Design the cap that closes either end of a 50 mm air cylinder, guides its 20 mm rod and houses the end cushion; 6,000 are needed a year, for 10 bar and a 9 kN blow on the nose. The barrel is 64 mm square; every side but the top has two 6.5 mm switch slots, 11 mm either side of its middle and with floors 26 mm from the axis, and the switches slide in past the cap. From the barrel's end face (z = 0, outward positive), it enters the 50 mm bore to z = -6, where a 36 mm piston buffer lands, and offers a mounting face at z = 30 with a 40 d11 boss, ending before z = 58. Four M8 screws on a 46.5 mm square have 13 x 7 mm heads that stay below that face, with 10 mm necks; a bronze bush 25 x 20 mm, a 20 x 28 mm wiper, a rod O-ring and a 25 x 31 x 4 mm cushion seal go inside, a 47 x 2 mm O-ring goes round the part in the bore, and a 25 mm cushion sleeve reaches z = 21. On top are a G1/4 port needing a 19 mm sealing flat, and an M5 x 0.5 needle under an M10 x 0.5 retainer.

At 6,000 a year this shape belongs in a die. A380 fills thin ribs, and 1° of draft lets the block go. Solid metal round the bush would shrink into pores, so I core both faces: fourteen small holes in the spigot's ring, and pockets up to 16 mm deep round the boss, where they add no dead air to the cushion. At least 4 mm of web stays between the two sets; 9,000 / (π × 40 × 4) = 18 MPa in shear.

Spigot, boss and the bores on the axis are turned. The bush seat is 25 H7, entered through a 26 mm pocket and ending at a shoulder. That pocket also joins port and needle. Port and needle stand 9 mm either side of the centre, on a raised flat 40 x 24 mm. A 2 mm drilling brings trapped air to the needle's 2.5 mm seat. The screw heads sink in 13.5 mm counterbores. Turned round, one casting fits both ends.

The model, in CadQuery:

```python
"""End cap."""

from math import radians, sqrt, tan
import cadquery as cq

BORE = 50
SQUARE = 64
SCREW_SQUARE = 46.5  # ISO 15552 mounting square TG
CORNER_R = (SQUARE - SCREW_SQUARE) / 2
EDGE = 0.3
LEAD = 0.5
DRILL_POINT = 118
CAP_LENGTH = 30
DRAFT = 1
BOSS_D, BOSS_LENGTH = 39.8, 11  # ISO 15552 centring boss B, 40 d11 both bare and painted
NOSE_D, NOSE_LENGTH = 37.5, 27
NOSE_TIP = CAP_LENGTH + NOSE_LENGTH
SLOT_FLOOR = 26
RIB_WIDTH, RIB_LENGTH = 13, 9.5
CHANNEL_WIDTH = 8
CAST_R = 1
PAD_WIDTH, PAD_LENGTH, PAD_R = 40, 24, 2.5  # holds the 19 mm sealing face of an ISO 16030 port
PAD_TOP = SQUARE / 2 + 0.2
SPIGOT_D, SPIGOT_LENGTH = BORE - 0.06, 6
CAP_RING_D = 47
CAP_RING_WIDTH = 2.65
CAP_RING_Z = -2.8
POCKET_D, POCKET_END = 26, 23  # air pocket between cushion seal and bush; its rim backs the seal's whole heel
MOUTH_D, RIM_EDGE = 28, 0.2  # the mouth lets the trapped air into the seal's lips
CUSHION_GROOVE_D, CUSHION_GROOVE_Z, CUSHION_GROOVE = 31, -4, 4.15
BUSH_D, BUSH_LENGTH = 25, 20  # H7 seat of an ISO 2795 sintered bush, which passes through the pocket
BUSH_END = POCKET_END + BUSH_LENGTH
LAND_D = 20.6
ROD_RING_ROOT = 24.4
ROD_RING_WIDTH = 3.15
ROD_RING_Z = 46.5
WIPER_D, WIPER_Z, WIPER_GROOVE, WIPER_MOUTH = 28, 50, 5, 24.3  # housing of a 20 x 28 wiper
POCKET_WALL, POCKET_RIB, POCKET_R, POCKET_DRAFT, FLOOR_R = 1.8, 2, 1.6, 4, 0.6  # pockets in both faces even out the walls
BOSS_GAP, TOP_WALL, MIDDLE_RIB_X = 0.9, 3, 2
FACE_DEPTH, NEEDLE_SIDE_DEPTH = 6.5, 12
CORE_DEPTH, CORE_DRAFT, SIDE_WALL = 16, 2.4, 1.5  # the deep pockets open outward, and add no dead air to the cushion
PIN_CIRCLE, PIN_D, PIN_DEPTH, PIN_DRAFT = 39.4, 4.6, 15, 2.5  # only small holes core the spigot's thick ring
PINS, PIN_ARC = 11, 260  # they leave the top to port and needle
TOP_PINS = ((-1, 19.3, 5.2, 20), (9.8, 17.2, 4.4, 10))  # x, y, diameter and depth of those between needle and port, and in front of the port
SEAT_POCKET_FROM, SEAT_POCKET_TO, SEAT_POCKET_DEPTH = 6, 16, 4  # shallow in front of port and needle
RIB_POCKET_LENGTH, RIB_POCKET_DEPTH = 8, 6.5
HEAD_BORE, SHANK_BORE, SCREW_SEAT = 13.5, 10.5, 22.5  # the counterbore ends short of the port's thread
PORT_X, PORT_Z = 9, 14
PORT_D = 13.16
PORT_THREAD = 11
PORT_DRILL, PORT_THROAT = 11.8, 8
PORT_DEPTH, THROAT_END = 14, 3
NEEDLE_X, NEEDLE_Z = -PORT_X, 11
RETAINER_D = 10
RETAINER_PITCH, RETAINER_LENGTH, RETAINER_TAP_DEPTH = 0.5, 4, 3.2  # M10 x 0.5
NEEDLE_BORE, NEEDLE_BORE_DEPTH, NEEDLE_PILOT, NEEDLE_PILOT_DEPTH = 7, 9.5, 6.8, 10
NEEDLE_THREAD, NEEDLE_PITCH, NEEDLE_TAP_DEPTH, NEEDLE_DRILL_DEPTH = 5, 0.5, 16.1, 19
SEAT_D, SEAT_END = 2.5, 7.5
BYPASS_D, BYPASS_X, BYPASS_Y = 2, -10.2, 15.4  # from the chamber to the needle
BYPASS_LEAD_D, BYPASS_LEAD = 3.6, 12  # cored ahead of the drill


def point_length(d, angle=DRILL_POINT):
    """Height of the cone that a drill of this diameter leaves."""
    return d / 2 / tan(radians(angle / 2))


CORNERS = [(x * SCREW_SQUARE / 2, y * SCREW_SQUARE / 2) for x, y in ((1, 1), (-1, 1), (-1, -1), (1, -1))]
SLOTTED_SIDES = (0, 180, 270)


def on_side(angle, x, y=0):
    """A place on the side of the square that lies at this angle."""
    return cq.Location((0, 0, 0), (0, 0, 1), angle) * cq.Location((x, y, 0))


def revolved(*points):
    """A round piece through (diameter, z) points, revolved about z."""
    return cq.Workplane("XZ").polyline([(d / 2, z) for d, z in points]).close().revolve(360, (0, 0, 0), (0, 1, 0))


def groove(inner_d, outer_d, start, width):
    return revolved((inner_d, start), (outer_d, start), (outer_d, start + width), (inner_d, start + width))


def drilling(*steps):
    """A stepped hole from z = 0 down: (diameter, depth) for each step, ending in a drill's point."""
    points, top = [(0, 0)], 0
    for d, depth in steps:
        points += [(d, -top), (d, -depth)]
        top = depth
    return revolved(*points, (0, -top - point_length(steps[-1][0])))


def countersink(d, edge, top=0):
    """A 45 degree edge for a hole of this diameter."""
    return revolved((0, top), (d + 2 * edge, top), (d, top - edge), (0, top - edge))


def cast_corners(sketch):
    """Rounds the sharp corners beside the slots; those at the lobes are tangent already."""
    return sketch.reset().vertices().filter(lambda v: min(abs(v.X), abs(v.Y)) < SQUARE / 4).fillet(CAST_R).reset()


def cap_block():
    """The cap's drafted block: four lobes round the screws, sunk sides, and ramped ribs that carry on the barrel's slots."""
    screw, top = SCREW_SQUARE / 2, SQUARE / 2
    foot = screw - sqrt(CORNER_R**2 - (SLOT_FLOOR - screw) ** 2)
    far = screw + CORNER_R / sqrt(2)
    outline = (
        cq.Workplane("XY")
        .moveTo(-screw, top)
        .threePointArc((-far, far), (-SLOT_FLOOR, foot))
        .lineTo(-SLOT_FLOOR, -foot)
        .threePointArc((-far, -far), (-foot, -SLOT_FLOOR))
        .lineTo(foot, -SLOT_FLOOR)
        .threePointArc((far, -far), (SLOT_FLOOR, -foot))
        .lineTo(SLOT_FLOOR, foot)
        .threePointArc((far, far), (screw, top))
        .close()
    )
    lobed = cast_corners(cq.Sketch().face(outline.val()))

    channel_y = (RIB_WIDTH + CHANNEL_WIDTH) / 2
    slotted = cast_corners(
        cq.Sketch()
        .rect(SQUARE, SQUARE)
        .vertices()
        .fillet(CORNER_R)
        .reset()
        .push([on_side(side, SLOT_FLOOR + SQUARE / 4, y) for side in SLOTTED_SIDES for y in (-channel_y, channel_y)])
        .rect(SQUARE / 2, CHANNEL_WIDTH, mode="s")
    )
    ramp = cq.Workplane("XY").rect(SQUARE + 2 * RIB_LENGTH, SQUARE + 2 * RIB_LENGTH).extrude(PAD_LENGTH, taper=45)
    ribs = cq.Workplane("XY").placeSketch(slotted).extrude(PAD_LENGTH, taper=DRAFT).intersect(ramp)
    return cq.Workplane("XY").placeSketch(lobed).extrude(CAP_LENGTH, taper=DRAFT).union(ribs)


def cap_pad():
    """The flat pad round port and needle."""
    flare = PAD_LENGTH * tan(radians(2 * DRAFT))
    return (
        cq.Workplane("XZ", origin=(0, PAD_TOP, 0))
        .polyline([(-PAD_WIDTH / 2, 0), (PAD_WIDTH / 2, 0), (PAD_WIDTH / 2 - flare, PAD_LENGTH), (flare - PAD_WIDTH / 2, PAD_LENGTH)])
        .close()
        .extrude(PAD_TOP - SLOT_FLOOR)
        .edges("|Y and >Z")
        .fillet(PAD_R)
    )


def cored_pocket(mouth, face, depth, angle):
    """Drafted pockets with a rounded floor, depth along z from the face at that height; the core stands 1 out of the face."""
    pocket = mouth.extrude(abs(depth) + 1, taper=angle).faces(">Z").edges().fillet(FLOOR_R).translate((0, 0, -1))
    if depth < 0:
        pocket = pocket.mirror("XY")
    return pocket.translate((0, 0, face))


def spigot_holes():
    """A ring of small cored holes; one of them leads to the bypass."""
    ring = cq.Workplane("XY").polarArray(PIN_CIRCLE / 2, 270 - PIN_ARC / 2, PIN_ARC, PINS).circle(PIN_D / 2)
    holes = [cored_pocket(ring, -SPIGOT_LENGTH, PIN_DEPTH, PIN_DRAFT)]
    for x, y, d, depth in (*TOP_PINS, (BYPASS_X, BYPASS_Y, BYPASS_LEAD_D, BYPASS_LEAD)):
        mouth = cq.Workplane("XY").moveTo(x, y).circle(d / 2)
        holes.append(cored_pocket(mouth, -SPIGOT_LENGTH, depth, PIN_DRAFT))
    return holes


def barrel_side_pockets():
    """Outside the O-ring: a pocket in the middle of each side, and two shallow ones under the pad."""
    inner, outer = BORE / 2 + POCKET_WALL - LEAD, SQUARE / 2 - POCKET_WALL
    middle = (SEAT_POCKET_FROM + SEAT_POCKET_TO) / 2
    under_pad = (
        cq.Sketch()
        .push([(x, outer - SQUARE / 8) for x in (-middle, middle)])
        .rect(SEAT_POCKET_TO - SEAT_POCKET_FROM, SQUARE / 4)
        .reset()
        .circle(inner, mode="s")
        .vertices()
        .fillet(POCKET_R)
        .reset()
    )
    in_sides = cq.Workplane("XY").polarArray((inner + outer) / 2, 0, 360, 4).slot2D(RIB_POCKET_LENGTH, outer - inner, 90)
    return [
        cored_pocket(cq.Workplane("XY").placeSketch(under_pad), 0, SEAT_POCKET_DEPTH, POCKET_DRAFT),
        cored_pocket(in_sides, 0, RIB_POCKET_DEPTH, POCKET_DRAFT),
    ]


def nose_side_pockets():
    """Eight pockets round the boss, with ribs to the screws and the sides: six deep ones, and two that stop short of port and needle."""
    side = SLOT_FLOOR - CAP_LENGTH * tan(radians(DRAFT)) - SIDE_WALL
    top = SQUARE / 2 - TOP_WALL
    mouths = (
        cq.Sketch()
        .push([(0, (top - side) / 2)])
        .rect(2 * side, side + top)
        .reset()
        .circle(BOSS_D / 2 + BOSS_GAP, mode="s")
        .push(CORNERS)
        .circle(HEAD_BORE / 2 + POCKET_WALL, mode="s")
        .reset()
        .rect(2 * SQUARE, POCKET_RIB, 45, mode="s")
        .rect(2 * SQUARE, POCKET_RIB, -45, mode="s")
        .push([(MIDDLE_RIB_X, SQUARE / 2)])
        .rect(POCKET_RIB, SQUARE, mode="s")
        .reset()
        .push([on_side(angle, SQUARE / 2) for angle in SLOTTED_SIDES])
        .rect(SQUARE, POCKET_RIB, mode="s")
        .reset()
        .clean()
        .vertices()
        .fillet(POCKET_R)
        .reset()
    )
    *deep, left, right = sorted(mouths, key=lambda face: face.Center().y)
    behind_needle, behind_port = sorted([left, right], key=lambda face: face.Center().x)
    pockets = [(behind_needle, NEEDLE_SIDE_DEPTH, POCKET_DRAFT), (behind_port, FACE_DEPTH, POCKET_DRAFT), *[(mouth, CORE_DEPTH, CORE_DRAFT) for mouth in deep]]
    return [cored_pocket(cq.Workplane("XY").newObject([mouth]), CAP_LENGTH, -depth, angle) for mouth, depth, angle in pockets]


def nose_profile():
    boss_end = CAP_LENGTH + BOSS_LENGTH
    return [(NOSE_D - 2 * LEAD, NOSE_TIP), (NOSE_D, NOSE_TIP - LEAD), (NOSE_D, boss_end + LEAD), (BOSS_D, boss_end + LEAD - (BOSS_D - NOSE_D) / 2), (BOSS_D, CAP_LENGTH)]


def spigot_profile():
    return [(SPIGOT_D - 2 * LEAD, -SPIGOT_LENGTH), (SPIGOT_D, LEAD - SPIGOT_LENGTH), (SPIGOT_D, 0)]


def cap_bore_profile():
    rim, lip = CUSHION_GROOVE_Z + CUSHION_GROOVE, WIPER_Z + WIPER_GROOVE
    return [(MOUTH_D + 2 * EDGE, -SPIGOT_LENGTH), (MOUTH_D, EDGE - SPIGOT_LENGTH), (MOUTH_D, rim + RIM_EDGE - (MOUTH_D - POCKET_D) / 2), (POCKET_D, rim + RIM_EDGE),
            (POCKET_D, POCKET_END - 1), (BUSH_D, POCKET_END), (BUSH_D, BUSH_END),
            (LAND_D + 2 * EDGE, BUSH_END), (LAND_D, BUSH_END + EDGE), (LAND_D, lip), (WIPER_MOUTH, lip), (WIPER_MOUTH, NOSE_TIP - EDGE), (WIPER_MOUTH + 2 * EDGE, NOSE_TIP)]


def from_pad(x, z, tool):
    """Places a tool that points down z so that it enters the pad at x, z."""
    plane = cq.Plane(origin=(x, PAD_TOP, z), xDir=(1, 0, 0), normal=(0, 1, 0))
    return cq.Workplane(obj=tool.val().moved(cq.Location(plane)))


cap = (
    cap_block()
    .union(cap_pad())
    .union(revolved((0, NOSE_TIP), *nose_profile(), (0, CAP_LENGTH)))
    .union(revolved((0, -SPIGOT_LENGTH), *spigot_profile(), (0, 0)))
)
for pocket in (*barrel_side_pockets(), *spigot_holes(), *nose_side_pockets()):
    cap = cap.cut(pocket)

# Rod bore and seal grooves
cap = (
    cap.cut(revolved((0, -SPIGOT_LENGTH), *cap_bore_profile(), (0, NOSE_TIP)))
    .cut(groove(CAP_RING_D, BORE + 1, CAP_RING_Z - CAP_RING_WIDTH / 2, CAP_RING_WIDTH))
    .cut(groove(0, CUSHION_GROOVE_D, CUSHION_GROOVE_Z, CUSHION_GROOVE))
    .cut(groove(0, ROD_RING_ROOT, ROD_RING_Z - ROD_RING_WIDTH / 2, ROD_RING_WIDTH))
    .cut(groove(0, WIPER_D, WIPER_Z, WIPER_GROOVE))
)

# Screw holes
screw_hole = revolved((0, CAP_LENGTH), (HEAD_BORE + 2 * EDGE, CAP_LENGTH), (HEAD_BORE, CAP_LENGTH - EDGE), (HEAD_BORE, SCREW_SEAT), (SHANK_BORE, SCREW_SEAT), (SHANK_BORE, 0), (0, 0))
for x, y in CORNERS:
    cap = cap.cut(screw_hole.translate((x, y, 0)))

# Port, with its throat into the pocket
cap = cap.cut(from_pad(PORT_X, PORT_Z, drilling((PORT_D, PORT_THREAD), (PORT_DRILL, PORT_DEPTH), (PORT_THROAT, PAD_TOP - THROAT_END))))

# Needle: retainer's thread and ledge, seal bore, thread and valve seat
for tool in (
    drilling((RETAINER_D, RETAINER_TAP_DEPTH), (RETAINER_D - RETAINER_PITCH, RETAINER_LENGTH), (NEEDLE_BORE, NEEDLE_BORE_DEPTH), (NEEDLE_PILOT, NEEDLE_PILOT_DEPTH),
             (NEEDLE_THREAD, NEEDLE_TAP_DEPTH), (NEEDLE_THREAD - NEEDLE_PITCH, NEEDLE_DRILL_DEPTH)),
    drilling((SEAT_D, PAD_TOP - SEAT_END)),
    countersink(RETAINER_D, RIM_EDGE),
    countersink(NEEDLE_BORE, EDGE, -RETAINER_LENGTH),
):
    cap = cap.cut(from_pad(NEEDLE_X, NEEDLE_Z, tool))
cap = cap.cut(cq.Workplane("XY", origin=(BYPASS_X, BYPASS_Y, -SPIGOT_LENGTH)).circle(BYPASS_D / 2).extrude(SPIGOT_LENGTH + NEEDLE_Z))

result = cap
```
